Beside a wafer grinder's loading place, a small steel anvil stands on a brushed stainless deck. Wafers are measured on top of it. Operators also put setting pieces down round its foot, and these scratch the deck. We want a soft surface there.

What it has to fit, from the anvil's axis and the deck's top:
- the anvil's foot is Ø16 up to 3.3 mm above the deck, and Ø20 above that;
- the foot must keep bearing directly on the deck, because it is part of the measuring path;
- a gauge block stands 72 mm behind the axis, and the deck's front edge is 60 mm in front.

The part goes on before the anvil and should need no fastening of its own. Expect splashes of deionised water and wiping by hand. One per machine, 25 a year.

A flat washer-shaped disc is enough, provided the anvil never clamps it. Soft plastic under the foot would creep and shift the measurement.

The bore is 16.5 mm, 0.25 mm clear of the foot all round, so the anvil passes through and stands on the deck. The thickness is 3 mm. The anvil's Ø20 shoulder begins at 3.3 mm, so it overlaps the disc by 1.75 mm a side and traps it with 0.3 mm of play. That replaces screws or glue.

The outside is 66 mm, which leaves a band 23 mm wide round the anvil to put things on. It ends 39 mm short of the gauge block and 27 mm short of the deck's edge.

Acetal is softer than the steel pieces laid on it and takes up little water. The disc is cut from 3 mm sheet by laser, with no tooling. Stock sheet can be a few tenths of a millimetre too thick, which would use up the play and lift the foot off the deck. Measure the sheet before cutting and use none over 3.2 mm, which leaves at least 0.1 mm of play.

The model, in FreeCAD:

```python
"""Gauge rest."""

import FreeCAD as App
import Part
from FreeCAD import Vector

PLATE = 3
ANVIL_FOOT_D = 16

plate = Part.makeCylinder(66 / 2, PLATE)
bore = Part.makeCylinder((ANVIL_FOOT_D + 0.5) / 2, PLATE)

result = plate.cut(bore)
Part.show(result)
```
